This arm tows the moving end of a drag chain alongside a gantry truck. The truck's upright side has four M8 threads, 30 mm either side of the arm's middle, and 30 and 80 mm below the level at which the chain is mounted. The chain is 150 mm wide, with its centreline 200 mm out from that side. Its bracket and a clamp for the hoses stand side by side on the arm. Each takes two M6 screws, 60 mm either side of the chain's centreline, and the two rows are 30 mm before and after the arm's middle. Allow 100 N downward at the chain's centreline. The arm works in cutting dust and moves at up to 8 m/min. The series is 60 a year.

One bent strip does the whole job: a flat top for the chain and a leg down the truck's side. It is laser-cut from 6 mm S235, bent once, tapped and painted. A welded angle would add a joint at the most loaded corner.

The top reaches 280 mm from the truck, 5 mm past the chain's outer edge. The strip is 100 mm wide, which takes both rows of screws with 20 mm to each edge.

At the bend, 100 N on a lever of 194 mm gives 100 x 194 / (100 x 6² / 6) = 32 MPa. At the chain's centreline the arm sinks by less than 1 mm, which does not trouble a chain.

The M6 threads are cut straight into the plate, so there are no nuts to hold underneath. The leg is 100 mm long. Its upper screws sit 30 mm down, where their heads clear the inside of the bend.

CAD program (build123d, mm):

```python
"""Tow arm. Carries the long chain's moving end; its origin is on its top, amid the chain."""

from build123d import *

DOWN = (0, 0, -1)
FAR = (0, 1, 0)
LOW = (Align.CENTER, Align.CENTER, Align.MIN)
CUT = Mode.SUBTRACT
CLEAR = {3: 3.4, 4: 4.5, 5: 5.5, 6: 6.6, 8: 9, 10: 11, 12: 13.5}


def grid(xs, ys, zs):
    """Every point with these coordinates; a plain number stands for itself."""
    xs, ys, zs = [[v] if isinstance(v, (int, float)) else v for v in (xs, ys, zs)]
    return [(x, y, z) for x in xs for y in ys for z in zs]


def both(half, middle=0):
    return (middle - half, middle + half)


GAUGE = 3300
TRUCK_W = 160
OUTER_Y = TRUCK_W / 2
TRAIL_SCREW_Y = both(60)
TROUGH_Y = GAUGE + 280
TOW_W = 100
TOW_T = 6
TOW_DROP = 100
TOW_SCREW_Z = (-30, -80)
CHAIN_END_X = both(30)
LONG_CHAIN_W = 150


def boss(d, points, way, length, mode=Mode.ADD):
    """A cylinder from each point along way."""
    with Locations(*[Plane(p, z_dir=way) for p in points]):
        Cylinder(d / 2, length, align=LOW, mode=mode)


def drill(d, points, way, depth):
    boss(d, points, way, depth, CUT)


def outline(points, plane=Plane.XY, radius=0):
    """A sketch of a polygon, with rounded corners if radius is given."""
    turn = sum(a[0] * b[1] - a[1] * b[0] for a, b in zip(points, [*points[1:], points[0]]))
    with BuildSketch(plane, mode=Mode.PRIVATE) as sketch:
        Polygon(*(points if turn > 0 else points[::-1]), align=None)
        if radius:
            fillet(sketch.vertices(), radius)
    return sketch.sketch


def folded(points, t, plane):
    """The section of a bent sheet: points lie on one face, the metal to their left; bends have an inside radius of t."""
    path = [Vector(*p) for p in points]
    ways = [(b - a).normalized() for a, b in zip(path, path[1:])]
    left = [Vector(-w.Y, w.X) for w in ways]
    other = [p + (a + b) * (t / (1 + a.dot(b))) for p, a, b in zip(path, [left[0], *left], [*left, left[-1]])]
    with BuildSketch(plane, mode=Mode.PRIVATE) as sketch:
        add(outline([(p.X, p.Y) for p in path + other[::-1]]))
        for k in range(1, len(path) - 1):
            inner, outer = (other[k], path[k]) if ways[k - 1].cross(ways[k]).Z > 0 else (path[k], other[k])
            fillet(sketch.vertices().sort_by_distance(outer)[0], 2 * t)
            fillet(sketch.vertices().sort_by_distance(inner)[0], t)
    return sketch.sketch


root = GAUGE + OUTER_Y - TROUGH_Y
with BuildPart() as arm:
    extrude(folded([(LONG_CHAIN_W / 2 + 5, 0), (root, 0), (root, -TOW_DROP)], TOW_T, Plane.YZ), amount=TOW_W / 2, both=True)
    drill(6, grid(CHAIN_END_X, TRAIL_SCREW_Y, 0), DOWN, TOW_T)
    drill(CLEAR[8], grid(CHAIN_END_X, root, TOW_SCREW_Z), FAR, TOW_T)

result = arm.part
```
